**Background:** A cleanroom robot's forearm joins two reducers 285 mm apart, and ducts cables and air.

Depths are below the elbow output's face.

- Elbow output: 90 mm across, pilot 60 × 10.5 mm, 16 M4 threads on 77 mm. A drum of 73 mm radius round it ends 6 mm deep.
- Wrist reducer: seat 29 mm deep; case 90 mm, boss 64 × 6 mm, twelve M3 screws on 84 mm.
- Below it turn a hub, 108 mm across, from 59 mm deep, and a tool plate of 80 mm radius from 78 mm. A dam on the hub, 94 mm across, rises into the link, to 55 mm deep.
- Wrist motor: 40 mm square, 68 mm long, 97 mm from the wrist's axis. Its belt runs 9 mm above the datum.
- The upper arm passes 33 mm above the datum.
- Elbow stop pin: 12 × 36 mm, 14 mm proud, 57.5 mm from the elbow's axis; about 7 kN, to be tested.
- Hanging load: 19.5 kg at the wrist.
- 40 a year.

Height is scarce between the upper arm and the tool plate, so the link is stepped. Its body is 70 mm deep and ends 1 mm above the tool plate. At the wrist the underside is cut away by 19 mm, and the hub turns in that space.

The motor can't stand on top, with 40 mm of room over the body. It hangs through an opening into the body, with its pulley up. A seat raised by 8 mm round it takes a cap over the belt.

The outline tapers from 73 mm radius, like the drum, to 54 mm, like the hub. There a 95 mm bore clears the reducer's case, and the hub's dam by 0.5 mm all round, and leaves a 6.5 mm wall.

The stop pin needs more grip than the 10 mm roof gives, so a lobe of 14 mm radius lets it sink 22 mm.

Forty a year don't pay for a pattern, so the link is milled from 6061-T6. Its room is open below, for a lid, and has 11 mm corners for a stout cutter.

The model, in CadQuery:

```python
"""Outer link. Heights go up from its underside, on the elbow's axis; the elbow output's face, the brief's datum, is at z = 77."""

from math import asin, cos, degrees, pi, sin, sqrt
import cadquery as cq

BOTH = (-1, 1)
PITCH = {3: 0.5, 4: 0.7}
OUTER_LEN = 285
RUN_GAP = 1
TIGHT = 0.02  # off the diameter of a press seat
EDGE = 0.6
LEAD_IN = 0.5
EARTH_PAD_D, EARTH_PAD_DEPTH = 10, 0.5  # a spot face, masked in anodising
ELBOW_OUT_D, ELBOW_FACE, ELBOW_PILOT_D, ELBOW_PILOT = 90, 33, 60, 10.5
ELBOW_HOLLOW, ELBOW_OUT_CIRCLE, ELBOW_SCREW_CLEAR = 29, 77, 4.5
WRIST_BOSS_D, WRIST_FACE, WRIST_CASE_CIRCLE = 64, 30, 84
GEAR_SCREWS = 12
OUTPUT_SCREWS = 16
COLLAR_T = 2
WRIST_STAGE = (5, 320, 20, 30)  # pitch, length, small, large


def pitch_r(pitch, teeth):
    return teeth * pitch / (2 * pi)


def span(pitch, length, small, large):
    """The centre distance at which a belt is taut."""
    free = length - pitch * (small + large) / 2
    return round((free + sqrt(free ** 2 - 8 * pitch_r(pitch, large - small) ** 2)) / 4, 2)


INNER_Z = 1010
LINK_R = 73
LINK_WALL = 6
POCKET_R = 11
LID_T = 3
LID_INSET = 2
GASKET_SET = 1
LID_SCREW_INSET = 7
LOBE_R = 5
DRUM_H = 39
OUTER_H, WRIST_R, SEAT_H, SEAT_X, NOSE_X, NOSE_Z = 70, 54, 78, 201, 223, 19
OUTER_Z = INNER_Z - DRUM_H - RUN_GAP - OUTER_H
TAPER = degrees(asin((LINK_R - WRIST_R) / OUTER_LEN))
SEAT_R = LINK_R - (LINK_R - WRIST_R) * SEAT_X / OUTER_LEN
ELBOW_FACE_Z = INNER_Z - ELBOW_FACE - OUTER_Z
ROOF_Z, NOSE_WALL, WRIST_WEB, WRIST_WELL_D = 60, 12, 10, 70
WRIST_CAP_WALL = 9
WRIST_MOTOR_X = OUTER_LEN - span(*WRIST_STAGE)
WRIST_MOTOR_Z = 74
WRIST_PLATE_HOLES = (24, 60)
WRIST_WAY, WRIST_WAY_X = (60, 46, 6), WRIST_MOTOR_X - 7  # for the motor and cables
WRIST_GEAR_Z = NOSE_Z - RUN_GAP + WRIST_FACE
PROX_D = 8
PROX_CLEAR = 8.5
PROX_THREAD = 12
WRIST_HOME = (52.5, 220)  # r, bearing
ELBOW_DOG = (57.5, 270)
ELBOW_PIN_D, ELBOW_PIN_LENGTH, ELBOW_PIN_PROUD = 12, 36, 14
ELBOW_LOBE_R = 14
WRIST_STOP_RS = (38.5, 60.5)
WRIST_STOP_W = 12
WRIST_STOP_T = 9
WRIST_STOP_SCREW_R = 53
DAM_DS = (91.6, 94)
DAM_GAP = 0.5
WRIST_ROOM_D = DAM_DS[1] + 2 * DAM_GAP
VENT_D = 6.5
WRIST_VENT_R = 45.5
WRIST_VENT_BEARINGS = (120, 150, 210, 240)
MOUNT_EAR = 11


def rim_place(x, r, bearing, along=0, y=0):
    """A place r out from the point x of a link's middle line; its own x points outward."""
    return cq.Location((x, y, 0), (0, 0, 1), bearing) * cq.Location((r, along, 0))


def circle_of(d, count, x=0):
    return [rim_place(x, d / 2, (k + 0.5) * 360 / count) for k in range(count)]


OUTER_EARTH_HOLE = (162, 36)
OUTER_LID_RIM = ([rim_place(0, LINK_R - LID_SCREW_INSET, s * (90 - TAPER), -s * along) for along in (0, 88, 176) for s in BOTH]
                 + [rim_place(0, LINK_R - LID_SCREW_INSET, 180)])
OUTER_LID_HOLES = OUTER_LID_RIM + [rim_place(0, NOSE_X - LID_SCREW_INSET, 0)]
WRIST_CAP_HOLES = ([rim_place(OUTER_LEN, WRIST_R - WRIST_CAP_WALL / 2, a) for a in (-80, 0, 80)]
                   + [rim_place(SEAT_X, SEAT_R - WRIST_CAP_WALL / 2, a) for a in (100, 180, 260)])
WRIST_VENTS = [rim_place(OUTER_LEN, WRIST_VENT_R, a) for a in WRIST_VENT_BEARINGS]
WRIST_SWITCH_HOLE = rim_place(OUTER_LEN, *WRIST_HOME)
ELBOW_PIN_HOLE = rim_place(0, *ELBOW_DOG)
# Where tie mounts are screwed down
ROOF_TIES = [(52, -MOUNT_EAR), (128, -MOUNT_EAR)]
WRIST_TIES = [rim_place(244, 0, -25, MOUNT_EAR, y=29), rim_place(219, 0, 5, MOUNT_EAR, y=-38)]


def layer(sketch, z0, z1):
    return cq.Workplane(origin=(0, 0, z0)).placeSketch(sketch).extrude(z1 - z0)


def disc(d, z0, z1, x=0):
    return cq.Workplane(origin=(x, 0, z0)).circle(d / 2).extrude(z1 - z0)


def seat(d, floor, mouth, x=0):
    """A bore that centres something, with a lead-in at its mouth."""
    r = d / 2
    neck = mouth - LEAD_IN if mouth > floor else mouth + LEAD_IN
    return (
        cq.Workplane("XZ", origin=(x, 0, 0))
        .polyline([(0, floor), (r, floor), (r, neck), (r + LEAD_IN, mouth), (0, mouth)])
        .close()
        .revolve(360, (0, 0, 0), (0, 1, 0))
    )


def drill(places, d, z, depth):
    """Holes that start at the height z; they go up if the depth is positive."""
    return cq.Workplane(origin=(0, 0, z)).pushPoints(places).circle(d / 2).extrude(depth)


def tap(places, m, z, depth):
    """Blind threads, with the core drilled three pitches deeper."""
    run_out = 3 * PITCH[m] if depth > 0 else -3 * PITCH[m]
    return drill(places, m, z, depth).union(drill(places, m - PITCH[m], z, depth + run_out))


def hull(r0, r1, x1, x0=0):
    """Two round ends joined by their tangents."""
    lean = asin((r0 - r1) / (x1 - x0))
    a, b = (x0 + r0 * sin(lean), r0 * cos(lean)), (x1 + r1 * sin(lean), r1 * cos(lean))
    return (
        cq.Sketch()
        .arc(a, (x0 - r0, 0.0), (a[0], -a[1]))
        .segment((a[0], -a[1]), (b[0], -b[1]))
        .arc((b[0], -b[1]), (x1 + r1, 0.0), b)
        .segment(b, a)
        .assemble()
    )


def outer_outline(inset=0):
    return hull(LINK_R - inset, WRIST_R - inset, OUTER_LEN)


def seat_outline(inset=0):
    return hull(SEAT_R - inset, WRIST_R - inset, OUTER_LEN, SEAT_X)


def short_outline(inset, end):
    """The outline of the link as far as x = end."""
    return (
        outer_outline(inset)
        .push([(end + OUTER_LEN / 2, 0.0)])
        .rect(OUTER_LEN, 3 * LINK_R, mode="s")
        .reset()
    )


def outer_lid(inset, thickness):
    return (
        layer(short_outline(inset, NOSE_X - inset), 0, thickness)
        .edges("|Z")
        .edges(">X")
        .fillet(POCKET_R - inset)
    )


def outer_room():
    return (
        short_outline(LINK_WALL, NOSE_X - NOSE_WALL)
        .push(OUTER_LID_RIM)
        .circle(LOBE_R, mode="s")
        .reset()
        .push([ELBOW_PIN_HOLE])
        .circle(ELBOW_LOBE_R, mode="s")
        .reset()
        .vertices()
        .fillet(POCKET_R)
        .reset()
    )


ledge = LID_T + GASKET_SET

# Body, with the nose raised over the hand
link = (
    layer(outer_outline(), 0, OUTER_H)
    .union(layer(seat_outline(), OUTER_H, SEAT_H))
    .cut(
        cq.Workplane()
        .box(OUTER_LEN + LINK_R - NOSE_X, 2 * LINK_R, NOSE_Z, centered=(False, True, False))
        .translate((NOSE_X, 0, 0))
    )
    .faces("<Z")
    .edges()
    .chamfer(EDGE)
    .union(disc(ELBOW_OUT_D, OUTER_H, ELBOW_FACE_Z))
)

# Lid recess and room
link = link.cut(outer_lid(LID_INSET, ledge)).cut(layer(outer_room(), ledge, ROOF_Z))

# Elbow gear
link = (
    link.cut(seat(ELBOW_PILOT_D, ELBOW_FACE_Z - ELBOW_PILOT - COLLAR_T, ELBOW_FACE_Z))
    .cut(disc(ELBOW_HOLLOW, ROOF_Z, ELBOW_FACE_Z))
    .cut(drill(circle_of(ELBOW_OUT_CIRCLE, OUTPUT_SCREWS), ELBOW_SCREW_CLEAR, ELBOW_FACE_Z, ROOF_Z - ELBOW_FACE_Z))
)

# Wrist motor, belt and gear
way_length, way_width, way_r = WRIST_WAY
way = (
    cq.Workplane(origin=(WRIST_WAY_X, 0, ROOF_Z))
    .rect(way_length, way_width)
    .extrude(SEAT_H - ROOF_Z)
    .edges("|Z")
    .fillet(way_r)
)
plate_holes = (
    cq.Workplane(origin=(WRIST_MOTOR_X, 0, ROOF_Z))
    .rarray(*WRIST_PLATE_HOLES, 2, 2)
    .circle(4 / 2)
    .extrude(WRIST_MOTOR_Z - ROOF_Z)
)
link = (
    link.cut(layer(seat_outline(WRIST_CAP_WALL), WRIST_MOTOR_Z, SEAT_H))
    .cut(way)
    .cut(disc(WRIST_ROOM_D, NOSE_Z, WRIST_GEAR_Z, OUTER_LEN))
    .cut(drill(WRIST_VENTS, VENT_D, WRIST_MOTOR_Z, WRIST_GEAR_Z - RUN_GAP - WRIST_MOTOR_Z))
    .cut(seat(WRIST_BOSS_D, WRIST_GEAR_Z + WRIST_WEB, WRIST_GEAR_Z, OUTER_LEN))
    .cut(disc(WRIST_WELL_D, WRIST_GEAR_Z + WRIST_WEB, WRIST_MOTOR_Z, OUTER_LEN))
    .cut(tap(circle_of(WRIST_CASE_CIRCLE, GEAR_SCREWS, OUTER_LEN), 3, WRIST_GEAR_Z, 8))
    .cut(plate_holes)
)

# Cap, lid, tie mounts and earth
link = (
    link.cut(tap(WRIST_CAP_HOLES, 3, SEAT_H, -8))
    .cut(tap(OUTER_LID_HOLES, 3, ledge, 8))
    .cut(tap(ROOF_TIES, 3, ROOF_Z, 6))
    .cut(tap(WRIST_TIES, 3, WRIST_MOTOR_Z, -6))
    .cut(drill([OUTER_EARTH_HOLE], EARTH_PAD_D, ROOF_Z, EARTH_PAD_DEPTH))
    .cut(tap([OUTER_EARTH_HOLE], 4, ROOF_Z, 7))
)

# Elbow pin, wrist stop and wrist switch
inner, outer = WRIST_STOP_RS
wrist_stop = (
    cq.Workplane(origin=(OUTER_LEN - (inner + outer) / 2, 0, NOSE_Z))
    .rect(outer - inner, WRIST_STOP_W)
    .extrude(WRIST_STOP_T)
    .edges("|Z")
    .edges("<X")
    .fillet(4.5)
)
link = (
    link.cut(drill([ELBOW_PIN_HOLE], ELBOW_PIN_D - 1.5 * TIGHT, OUTER_H, ELBOW_PIN_PROUD - ELBOW_PIN_LENGTH - 1))
    .cut(wrist_stop)
    .cut(tap([(OUTER_LEN - WRIST_STOP_SCREW_R, 0)], 4, NOSE_Z + WRIST_STOP_T, 8))
    .cut(drill([WRIST_SWITCH_HOLE], PROX_D, WRIST_MOTOR_Z, -PROX_THREAD))
    .cut(drill([WRIST_SWITCH_HOLE], PROX_CLEAR, NOSE_Z, WRIST_MOTOR_Z - PROX_THREAD - NOSE_Z))
)

result = link
```
